On each side of a pair of swimming goggles the strap runs forward, turns round a fixed bar on the eye cup and comes back on top of itself. This part rides on the two layers and holds the length that the wearer sets.

- Strap: soft silicone, 40 Shore A, 11 mm wide and 1.2 mm thick, with rounded edges.
- The free end carries a finger tab 13.5 mm wide and 2.2 mm thick. The strap is already looped round the cup's bar when this part goes on.
- Hold at a strap pull of 20 N; let the wearer feed the slack strap through with wet fingers.
- It must not cut the strap, and works the same on the left and the right.
- Chlorinated and sea water, sun, 60 °C.
- Low-price article: 600,000 a year, two a pair.

With no budget for a spring or pawl, friction has to hold the strap. Three bars between two rails make two slots, 11 mm long and 2.1 mm wide, which pinch the 2.4 mm of doubled strap. The layers pass inside the end bars and outside the middle one, so the pull presses the tail onto four teeth, 0.5 mm high. That it holds 20 N is still to be tested.

The tab need not be threaded: each end bar has a 2.4 mm gap at mid-height, through which the layers slip in edgewise. Crowns on the bars spare the strap.

The middle bar stays whole, since it bears most. At 20 N the layers load it with 40 N; over 11 mm that is 55 N·mm on 1.7 mm³, or 32 MPa, which polycarbonate stands.

Everything opens in one direction, so a two-plate injection mould without slides makes it. The whole piece is 13.4 x 9.4 x 4.7 mm.

CAD program (CadQuery, mm):

```python
"""Buckle."""

import cadquery as cq

draft = 1.5
strap_t = 1.2
tail_w = 11
rail_t, rail_w, rail_lip, corner_r = 1.2, 4.7, 0.2, 0.3
bar_w, bar_depth, crown_r = 1.6, 3.3, 0.7  # each bar has a crown on the side that the strap runs over
pinch = 0.3  # the slots are this much narrower than the doubled strap
bar_pitch = bar_w + 2 * strap_t - pinch
bar_gap, prong_r = 2.4, 0.2
tooth_z, tooth_l, tooth_w, tooth_h, tooth_flank = 3, 1.6, 0.5, 0.5, 20  # on each prong; the harder the strap pulls, the harder it presses its tail onto them


def make_buckle():
    """Lies along x, with its outer side toward -y."""
    crown, rail_z = bar_w / 2, (tail_w + rail_t) / 2
    end, outer = bar_pitch + crown + rail_lip, bar_depth - crown + rail_lip

    rails = (
        cq.Sketch()
        .push([(0, -rail_z), (0, rail_z)])
        .rect(2 * end, rail_t)
        .reset()
        .vertices()
        .fillet(corner_r)
    )
    buckle = cq.Workplane("XZ").placeSketch(rails).extrude(outer, both=True, taper=draft)

    profile = (
        cq.Sketch()
        .push([(0, crown - bar_depth / 2)])
        .trapezoid(bar_w, bar_depth, 89, angle=180)
        .reset()
        .vertices("<Y")
        .fillet(corner_r)
        .reset()
        .vertices(">Y")
        .fillet(crown_r)
    )
    bar = cq.Workplane("XY", origin=(0, 0, -rail_z)).placeSketch(profile).extrude(2 * rail_z)
    buckle = (
        buckle.union(bar.translate((-bar_pitch, 0, 0)))
        .union(bar.rotate((0, 0, 0), (0, 0, 1), 180))  # the middle bar's crown faces outward
        .union(bar.translate((bar_pitch, 0, 0)))
    )

    # on the inner side the rails narrow toward the end bars
    outline = (
        cq.Workplane("XY", origin=(0, 0, -tail_w))
        .polyline([
            (-end - 1, -rail_w),
            (end + 1, -rail_w),
            (end, crown + rail_lip),
            (bar_w, rail_w - outer),
            (-bar_w, rail_w - outer),
            (-end, crown + rail_lip),
        ])
        .close()
        .extrude(2 * tail_w)
    )
    back = rail_w - outer
    buckle = (
        buckle.intersect(outline)
        .edges(cq.selectors.BoxSelector((-crown, back - 0.1, -1), (crown, back + 0.1, 1)))
        .fillet(corner_r)  # the middle bar's back
    )

    # the strap slips in edgewise here
    gaps = cq.Workplane("XY").rarray(2 * bar_pitch, 1, 2, 1).box(bar_pitch, 2 * bar_depth, bar_gap)
    buckle = (
        buckle.cut(gaps)
        .edges()
        .filter(lambda edge: abs(abs(edge.Center().z) - bar_gap / 2) < 1e-3)
        .fillet(prong_r)
    )

    tooth = (
        cq.Sketch()
        .rarray(2 * bar_pitch, 2 * tooth_z, 2, 2)
        .rect(tooth_w, tooth_l)
        .reset()
        .vertices()
        .fillet(tooth_w / 3)
    )
    teeth = (
        cq.Workplane("XZ", origin=(0, crown + tooth_h, 0))
        .placeSketch(tooth)
        .extrude(tooth_h + 0.3, taper=-tooth_flank)
    )
    return buckle.union(teeth)


result = make_buckle()
```
